The suction fan of a robot cleaner needs a rear wall that also carries its motor. Origin: the motor's axis at the chamber's open rim, seen from the motor's side, y up.

- Two chamber walls, inner radius 29 at their foot and 29.14 at the rim, are centred on (4, −3) and (−4, 3). The first runs from −12° to 90°, the second is its half-turn twin.
- Bosses for 2.2 mm screws at ±(25.3, 20.6) and ±(35.5, −7.4).
- The impeller's hub comes within 1.2 mm of the rim's plane, and its back disc, 50 mm across, within 2.7 mm.
- Motor: 27.7 mm can, 10 mm boss 1.5 high, M2.5 holes at y ±8, cooling slots 3.2 × 8 at x ±9. It gets warm and turns at 16,000 rpm.
- A rubber ring, 30.7 mm bore and 7 mm long, carries this end of the fan behind the wall.
- Floor 28 mm below the axis, deck 30 mm above.
- 50,000 a year.

The rubber ring could sit straight on the motor, but the can gets warm and is 3 mm too small for it. A collar, 31 mm outside and 28.1 mm inside, stands round the can and carries the ring instead. It's 7.5 mm long, just more than the ring.

The wall is a 2 mm ABS plate. It follows both chamber walls, with lugs for the four screws, and stays within 27.6 mm of the axis above and below. Two curved spigots, 1 mm high, drop inside the chamber walls and centre the motor before the screws go in.

A 10.2 mm hole takes the motor's boss, which doesn't reach through the plate. The heads of the motor's two M2.5 pan-head screws do stand 2.1 mm into the chamber. That leaves 0.6 mm to the impeller's disc, so no taller head will do. Two slots match those in the can, so the impeller can draw cooling air through the motor.

All features point along the axis, so the mould needs no slides.

CAD program (CadQuery, mm):

```python
"""Fan back. The chamber's rim lies at z = 15, and z points toward the motor."""

import math
import cadquery as cq

WALL = 2
RIB_DRAFT = 0.6
SMALL, LARGE = 2.2, 2.9  # thread-forming screws
CLEAR = {SMALL: 2.5, LARGE: 3.2}
BOSS = {SMALL: 4.6, LARGE: 6}
SCROLL_R, SCROLL_AT, SCROLL_SWEEP, SCROLL_WALL, SCROLL_DEPTH = 29, (4, -3), 102, 1.6, 15  # two volutes, each of which opens from 1.3 to 8.5 round the impeller
FAN_NECK_D = 31
FAN_BACK = SCROLL_DEPTH + WALL
FAN_SCREW_ANGLES, FAN_VENT, FAN_VENT_X = (48, -8), (3.2, 8), 9  # the impeller draws cooling air through the motor and these vents
MOUNT_L = 7
FAN_MOTOR = dict(d=27.7, length=32.6, boss=10, shaft=2.3, screws=8, thread=2.5, tabs=9)


def cos(angle):
    return math.cos(math.radians(angle))


def sin(angle):
    return math.sin(math.radians(angle))


def tan(angle):
    return math.tan(math.radians(angle))


def turned(point, angle):
    return point[0] * cos(angle) - point[1] * sin(angle), point[0] * sin(angle) + point[1] * cos(angle)


def rim(angle, r=SCROLL_R + SCROLL_WALL):
    return SCROLL_AT[0] + r * cos(angle), SCROLL_AT[1] + r * sin(angle)


FAN_SCREWS = [turned(rim(angle, SCROLL_R + 2.8), half) for half in (0, 180) for angle in FAN_SCREW_ANGLES]


def scroll_plate():
    """The plate: round each volute, and straight past its mouth."""
    tongue, end = rim(90), rim(80 - SCROLL_SWEEP)
    return (
        cq.Workplane("XY", origin=(0, 0, SCROLL_DEPTH))
        .moveTo(*tongue)
        .threePointArc(rim(30), end)
        .lineTo(20, -tongue[1])
        .lineTo(*turned(tongue, 180))
        .threePointArc(turned(rim(30), 180), turned(end, 180))
        .lineTo(-20, tongue[1])
        .close()
        .extrude(WALL)
        .pushPoints(FAN_SCREWS)
        .circle((BOSS[SMALL] + 1.2) / 2)
        .extrude(WALL)
    )


def volute(r0, r1, depth):
    a0, a1 = 90 - SCROLL_SWEEP, 90
    middle = (a0 + a1) / 2
    return (
        cq.Workplane("XY", origin=(0, 0, SCROLL_DEPTH))
        .moveTo(*rim(a0, r0))
        .lineTo(*rim(a0, r1))
        .threePointArc(rim(middle, r1), rim(a1, r1))
        .lineTo(*rim(a1, r0))
        .threePointArc(rim(middle, r0), rim(a0, r0))
        .close()
        .extrude(-depth, taper=RIB_DRAFT)
    )


def holes(points, d):
    return cq.Workplane("XY").pushPoints(points).circle(d / 2).extrude(FAN_BACK)


collar = FAN_BACK + MOUNT_L + 0.5  # the rubber mount sits on this, off the warm can
neck_r, bore_r = FAN_NECK_D / 2, (FAN_MOTOR["d"] + 0.4) / 2
lean = (collar - FAN_BACK) * tan(RIB_DRAFT)
neck = (
    cq.Workplane("XZ")
    .polyline([(bore_r, FAN_BACK), (neck_r, FAN_BACK), (neck_r - lean, collar), (bore_r + lean, collar)])
    .close()
    .revolve(360, (0, 0, 0), (0, 1, 0))
)

spigot = volute(SCROLL_R - 1.2, SCROLL_R, 1)
vents = (
    cq.Workplane("XY")
    .pushPoints([(FAN_VENT_X, 0), (-FAN_VENT_X, 0)])
    .rect(*FAN_VENT)
    .extrude(FAN_BACK)
    .edges("|Z")
    .fillet(1.5)
)

back = (
    scroll_plate()
    .union(spigot)  # with two spigots
    .union(spigot.rotate((0, 0, 0), (0, 0, 1), 180))
    .union(neck)
    .cut(holes(FAN_SCREWS, CLEAR[SMALL]))
    .cut(holes([(0, 0)], FAN_MOTOR["boss"] + 0.2))
    .cut(holes([(0, FAN_MOTOR["screws"]), (0, -FAN_MOTOR["screws"])], FAN_MOTOR["thread"] + 0.3))
    .cut(vents)
)

result = back
```
